One side of a robot's elbow turns on this shaft, which also carries the end of a spring balancer that pulls across it with 15.5 kN. Measured outward from the arm's middle, it is held in a 64 mm bore in iron from 24 to 82 mm, where an M10 dog-point screw meets it at 53 mm; a seal runs on 72 mm diameter from 92 to 100 mm; a 60 × 95 × 23 mm tapered bearing starts at 105 mm, with room for only 67 mm diameter inside its cage over the last 4 mm; an M60 × 2 lock nut follows at 128 mm, a 56 mm seal at 146 to 154 mm, and the balancer's 35 × 72 × 28 mm bearing, centred at 265 mm and clamped by a cap with an M12 screw. A matching elbow bearing on the arm's far side shares the load. The joint is greased and swings all day; 400 a year.

The balancer pulls far outside the elbow bearing, so bending decides. At the nut's thread the moment is 15.5 kN × 137 mm = 2.1 kN m, and the 57.5 mm root bears about 114 MPa, rising and falling with each swing. Tempered 42CrMo4 takes that with a notch. The piece is round throughout, so it is turned, and its seats are ground.

The root is 0.08 mm over its 64 mm bore. The far bearing takes part of the moment, and the pull presses the seat's edges with about 50 MPa. The fit grips with an estimated 85 MPa, so the joint should stay shut. A groove 8 mm wide takes the screw's dog as a lock.

Outward, the diameters mostly fall, so bearing, nut and seals slide on in turn. A 45 mm collar stops the balancer's bearing, and the end is tapped M12.

CAD program (CadQuery, mm):

```python
"""Left stub shaft. The balancer's 15.5 kN press the edges of its seat with 50 MPa, which the fit's 85 MPa keep shut."""

from math import radians, tan
import cadquery as cq

BALANCER_Y = 265
LEAD_IN = 0.6
BEARING_FIT = 0.01
SLIDING_FIT = 0.02
PITCH = {3: 0.5, 4: 0.7, 5: 0.8, 6: 1, 8: 1.25, 10: 1.5, 12: 1.75, 16: 2, 18: 1, 20: 1.5, 24: 3}  # M18 and M20 are fine


def turned(profile):
    """A profile of (radius, height) corners, revolved about the Z axis."""
    return cq.Workplane("XZ").polyline(profile).close().revolve(360, (0, 0), (0, 1))


def ring(bore, d, z0, z1):
    return cq.Workplane("XY", origin=(0, 0, z0)).circle(d / 2).circle(bore / 2).extrude(z1 - z0)


def stepped(start, steps, edge=LEAD_IN):
    """The profile of a shaft from start through steps (diameter, end), with a chamfer on each outer corner."""
    profile, z = [(0, start)], start
    sizes = [0, *(d for d, _ in steps), 0]
    for k, (d, end) in enumerate(steps):
        profile += [(d / 2 - edge, z), (d / 2, z + edge)] if d > sizes[k] + 4 * edge else [(d / 2, z)]
        profile += [(d / 2, end - edge), (d / 2 - edge, end)] if d > sizes[k + 2] + 4 * edge else [(d / 2, end)]
        z = end
    return profile + [(0, z)]


EYE_BEARING_BORE, EYE_BEARING_WIDTH = 35, 28
ELBOW_BEARING_BORE, ELBOW_BEARING_WIDTH = 60, 23
ELBOW_SEAL_BORE = 72
STUB_SEAL_BORE = 56
KM12_BORE = 60
EYE_OFFSET = 25
ELBOW_SHOULDER = 105  # the elbow bearings stand on shoulders this far from the middle
STUB_IN = 24
STUB_Y = 82
STUB_D = 64
STUB_MIDDLE = (STUB_IN + STUB_Y) / 2
EYE_COLLAR = 45
NUT_Y = ELBOW_SHOULDER + ELBOW_BEARING_WIDTH
STUB_SHAFT = STUB_SEAL_BORE
THREAD_L = 14
STUB_PRESS = 0.08
ELBOW_ABUTMENT = 67
CAGE_ROOM = 4
STUB_GROOVE = (STUB_D - 8, STUB_D + STUB_PRESS, STUB_MIDDLE - 4, STUB_MIDDLE + 4)  # for the set screw's dog: floor, rim, from, to


def eye_journal(middle):
    """The last steps of a pin whose eye lies that far out; the bearing slides on, and the cap clamps it."""
    return [(EYE_COLLAR, middle - EYE_BEARING_WIDTH / 2), (EYE_BEARING_BORE - SLIDING_FIT, middle + EYE_BEARING_WIDTH / 2 - 0.5)]


def end_tap(z, m=12, depth=26):
    """What the end thread and its drill take away, under z."""
    d, drill_depth = round(m - PITCH[m] + 0.01, 1), depth + 2 * PITCH[m]
    return turned([
        (0, -drill_depth - d / 2 / tan(radians(59))),
        (d / 2, -drill_depth),
        (d / 2, -depth),
        (m / 2, -depth),
        (m / 2, 1),
        (0, 1),
    ]).translate((0, 0, z))


steps = [
    (STUB_D + STUB_PRESS, STUB_Y),
    (ELBOW_SEAL_BORE, ELBOW_SHOULDER - CAGE_ROOM),
    (ELBOW_ABUTMENT, ELBOW_SHOULDER),
    (ELBOW_BEARING_BORE + BEARING_FIT, NUT_Y - 2),
    (KM12_BORE, NUT_Y + THREAD_L),
    (STUB_SHAFT, BALANCER_Y - EYE_OFFSET),
    *eye_journal(BALANCER_Y),
]

floor, rim, start, end = STUB_GROOVE
result = (
    turned(stepped(STUB_IN, steps))
    .cut(ring(floor, rim + 1, start, end))
    .cut(end_tap(steps[-1][1]))
)
```
